The foot of a bearing support has to stand 15 mm above a steel base plate, and this part fills the gap. The foot is 55 by 292 mm. From its centre, four M10 screws come down at ±12.5 mm across and ±135 mm along, and go on into threads in the base. Two 10 mm dowels at ±100 mm on the long centre line locate foot and base to each other once the bearing is aligned. The support passes down up to 4.3 kN from the cut, and coolant runs over the joint. One goes into each of 300 machines a year.

The load is small for the area: 4,300/(55 × 292) is under 0.3 MPa. What counts is two flat, parallel faces, because the thickness sets the height of the bearing. Mild steel S235 is enough, milled from plate, drilled, ground on the faces and oiled against rust.

The block has the foot's own outline, so no ledge collects chips, and it is 15 mm thick. The four screw holes are 11 mm, which leaves room to shift the support while it is aligned; the nearest end is 5.5 mm from a hole's edge. The two dowel holes are reamed through at 10 mm, with their last pass taken together with foot and base after alignment.

The model, in FreeCAD:

```python
"""Riser. The block's centre lies at x = 181.5, y = 0, and its underside at z = 0."""

import FreeCAD as App
import Part
from FreeCAD import Vector

CLEARANCE = {10: 11}
BASE_RIGHT = 209
SUPPORT_FROM = 154
FOOT_HALF = 146
RISER_T = 15
FOOT_BOLT_X = 135

FOOT_DOWELS = [(0, y) for y in (-100, 100)]

centre_x = (SUPPORT_FROM + BASE_RIGHT) / 2

block = Part.makeBox(
    BASE_RIGHT - SUPPORT_FROM, 2 * FOOT_HALF, RISER_T, Vector(SUPPORT_FROM, -FOOT_HALF, 0)
)

# Foot screws
holes = [
    Part.makeCylinder(CLEARANCE[10] / 2, RISER_T, Vector(centre_x + x, y, 0))
    for x in (-12.5, 12.5)
    for y in (-FOOT_BOLT_X, FOOT_BOLT_X)
]

# Dowels
holes += [
    Part.makeCylinder(10 / 2, RISER_T, Vector(centre_x + x, y, 0))
    for x, y in FOOT_DOWELS
]

result = block.cut(holes)
Part.show(result)
```
